A block in an injection mould pulls two side cores out of moulded windows. Datum: middle of its front face at the parting, x towards the mould core, z up; positions with the mould shut.

- Travel 5 mm towards -x.
- Side cores seat on x 0 at y ±47, z 0 to 16: M6 screw from behind at z 8, 4 mm dowels 9 mm either side.
- Gibs 190 apart, undersides at z -15, with 201 mm between the walls below them. Bearing plates at z -25. Central key 15 wide, top at z -20.5.
- Locking face at 17 degrees, through x -37 at z 0, leaning towards the core; 38 kN.
- 12 mm pins at 15 degrees through x -19, y ±61, z 20, leaning back downwards.
- Stop screw heads, 10 mm, at x -59, y ±35.
- Springs push on x 0 at y ±78, z -12.5.
- G1/4 water connections at the back.
- Headroom to z 23.
- 20 a year.

Every guide face rubs, yet the block is full of holes. P20 is milled and ground first, then nitrided, which hardens the skin with little distortion.

Feet 200 mm wide run under the gibs with 0.03 mm of play. The body has 0.1 mm a side between the gibs, so the groove on the key does the steering. The back slopes at 17 degrees to meet the locking face.

The pin holes are 13 mm for 12 mm pins. The mould opens about 2 mm before the pins bear, by which time the lock has let go. A coned mouth guides them back in.

Two slots, open at the back, end 5 mm from the stop heads and set the travel. A 7 mm water channel crosses 10 mm behind the front face. It is drilled from one side, with a thread for a plug.

CAD program (CadQuery, mm):

```python
"""Slide."""

from math import radians, tan
import cadquery as cq

METRIC = {5: (0.8, 4.2, 5.5, 10), 6: (1, 5, 6.6, 11), 8: (1.25, 6.8, 9, 14), 12: (1.75, 10.2, 13.5, 20), 16: (2, 14, 17.5, 26)}
PLAY = 0.03
INSERT_W = 95
INSERT_X = 12.5
PART_X, PART_Y = 10, 47
SLIDE_W, SLIDE_L, SLIDE_T, FOOT_W, FOOT_T = 190, 64.5, 25, 200, 10
SLIDE_RISE, TRAVEL, CAM_ANGLE, HEEL_ANGLE = 20, 5, 15, 17
FLANK_PLAY = 0.1
KEY_W, KEY_GROOVE = 15, 5
STOP_X, STOP_Y, STOP_SLOT, STOP_HEAD = -94, 35, 11, 10
CAM_HOLE = 13
CAM_X = -54
CAM_Y = 61
CAM_LEAD = 3
CAM_LEAD_ANGLE = 60
HEEL_X = -72
SIDE_H = 16
DOWEL_D = 4
DOWEL_L = 12
DOWEL_Y = 9
PORT_D = 13.157
PORT_DRILL = 11.8
PORT_DEPTH = 13
SLIDE_PORT_Y = 75
WATER_D, PLUG_D, PLUG_L, PLUG_SPOT = 7, 8, 8, 10
PLUG_SUNK, PLUG_SPARE = 2, 3  # room before and behind a taper plug
PLUG_MOUTH = (9, 4.5)
PORT_MOUTH = (14, 2)
SLIDE_CROSS = -10


def pair(x, y):
    return [(x, -y), (x, y)]


PARTS = pair(PART_X, PART_Y)
PLUG_DEPTH = PLUG_SUNK + PLUG_L + PLUG_SPARE
FRONT = INSERT_X - INSERT_W / 2
SLOT_END = STOP_X + STOP_HEAD / 2 + TRAVEL - FRONT
HEEL_SLOPE = tan(radians(HEEL_ANGLE))
CAM_MOUTH = CAM_HOLE + 2 * CAM_LEAD * tan(radians(CAM_LEAD_ANGLE / 2))
RIGHT = (1, 0, 0)
LEFT = (-1, 0, 0)
BACK = (0, 1, 0)
FORE = (0, -1, 0)
SLIDE_WAYS = [((SLIDE_CROSS, SLIDE_W / 2 - 1, -SLIDE_T / 2), FORE, SLIDE_W / 2 - 1 + SLIDE_PORT_Y + WATER_D / 2)]


def at(z, points):
    return [(x, y, z) for x, y in points]


SLIDE_PORTS = at(-SLIDE_T / 2, pair(-SLIDE_L, SLIDE_PORT_Y))
SIDE_DOWELS = [(0, y + v, SIDE_H / 2) for _, y in PARTS for v in (-DOWEL_Y, DOWEL_Y)]
SIDE_GRIP = 21  # of the screws that hold the side cores


def holes(body, mouths, way, *steps):
    """Stepped holes; each step is a diameter and its depth from the mouth."""
    for d, depth in steps:
        for mouth in mouths:
            body = body.cut(cq.Workplane(cq.Plane(mouth, normal=way)).circle(d / 2).extrude(depth))
    return body


def reamed(d, depth):
    return (d, depth), (d - 0.2, depth + 1)


def ports(body, mouths, reach):
    return holes(body, mouths, RIGHT, PORT_MOUTH, (PORT_D, PORT_DEPTH), (PORT_DRILL, PORT_DEPTH + 3),
                 (WATER_D, reach + WATER_D / 2))


def waterways(body, ways):
    for mouth, way, depth in ways:
        body = holes(body, [mouth], way, (WATER_D, depth), (PLUG_D, PLUG_DEPTH), PLUG_MOUTH)
    return body


heel = HEEL_X - FRONT
slide = (
    cq.Workplane("XZ")
    .polyline([(0, -SLIDE_T), (0, SLIDE_RISE), (heel + SLIDE_RISE * HEEL_SLOPE, SLIDE_RISE), (heel, 0),
               (-SLIDE_L, 0), (-SLIDE_L, -SLIDE_T)])
    .close()
    .extrude(SLIDE_W / 2 - FLANK_PLAY, both=True)
)
foot = cq.Workplane("XY", origin=(-SLIDE_L / 2, 0, -SLIDE_T))
slide = slide.union(foot.rect(SLIDE_L, FOOT_W).extrude(FOOT_T - PLAY))
slide = slide.cut(foot.rect(SLIDE_L, KEY_W).extrude(KEY_GROOVE))

# the slots' ends meet the stop screws
slide = slide.cut(
    cq.Workplane("XY")
    .pushPoints(pair(-SLIDE_L, STOP_Y))
    .slot2D(2 * (SLIDE_L + SLOT_END), STOP_SLOT)
    .extrude(-SLIDE_T)
)

cam = (
    cq.Workplane("XZ")
    .polyline([(0, -2 * (SLIDE_RISE + SLIDE_T)), (CAM_HOLE / 2, -2 * (SLIDE_RISE + SLIDE_T)), (CAM_HOLE / 2, -CAM_LEAD),
               (CAM_MOUTH - CAM_HOLE / 2, CAM_LEAD), (0, CAM_LEAD)])
    .close()
    .revolve(360, (0, 0, 0), (0, 1, 0))
    .rotate((0, 0, 0), (0, 1, 0), CAM_ANGLE)
)
for mouth in at(SLIDE_RISE, pair(CAM_X - FRONT, CAM_Y)):
    slide = slide.cut(cam.translate(mouth))

slide = holes(slide, at(SIDE_H / 2, pair(-SLIDE_L, PART_Y)), RIGHT, (METRIC[6][2], SLIDE_L), (METRIC[6][3], SLIDE_L - SIDE_GRIP))
slide = holes(slide, SIDE_DOWELS, LEFT, *reamed(DOWEL_D, DOWEL_L / 2 + 1))
slide = ports(slide, SLIDE_PORTS, SLIDE_L + SLIDE_CROSS)
slide = waterways(slide, SLIDE_WAYS)
slide = holes(slide, [SLIDE_WAYS[0][0]], BACK, (PLUG_SPOT, FOOT_W - SLIDE_W))

result = slide
```
